A belt pulley at the front of a mower's chassis is wrapped by a sheet band, which is open at both sides. We need the piece that closes a side; two a machine, 600 a year.

Datum: the pulley's axis. The band's outside is 89 mm above, below and ahead of the axis, its two front corners have an outside radius of 68 mm, and it ends 5 mm behind the axis. The chassis wall starts 7 mm behind the axis.

On the inner side a tube of 70 mm diameter comes through, concentric with the pulley, and turns through 55 degrees as the cutting head lifts. On the outer side another guard stands close by and covers the middle. The cowl must come off forwards for a belt change with the tube in place. It carries no load beyond knocks and thrown grass, and gets wet.

This is a cover, so 2 mm DC01 sheet is enough. It is laser-cut flat and welded to the band's edge, then powder-coated with it.

The outline follows the band's outside: 89 mm above, below and ahead, with 68 mm corner radii. It stops with the band at 5 mm behind the axis, so it stands clear of the chassis wall.

A round hole would trap the cheek on the tube. I cut a slot 76 mm wide instead, with its round end about the axis and its mouth open to the rear, so the whole cowl draws off forwards. It leaves 3 mm round the front half of the 70 mm tube, enough for it to turn freely and too little for a finger. The outer side needs no tube opening, but the other guard covers it there, so one shape serves both sides.

CAD program (CadQuery, mm):

```python
"""Cowl cheek."""

import cadquery as cq

TUB_X = (-525, 571)
PIVOT = (-532, 376)
CROSS_TUBE = (70, 6)

GUARD_T = 2
COWL_R = 89
COWL_BEND = 66
COWL_REAR = TUB_X[0] - PIVOT[0] - GUARD_T

r, bend = COWL_R, COWL_BEND + GUARD_T
width = CROSS_TUBE[0] + 6

slot = cq.Workplane("XY").center(r / 2, 0).slot2D(r + width, width).extrude(GUARD_T)

result = (
    cq.Workplane("XY", origin=(-r, 0, 0))
    .box(COWL_REAR + r, 2 * r, GUARD_T, centered=(False, True, False))
    .edges("|Z and <X")
    .fillet(bend)
    .cut(slot)
)
```
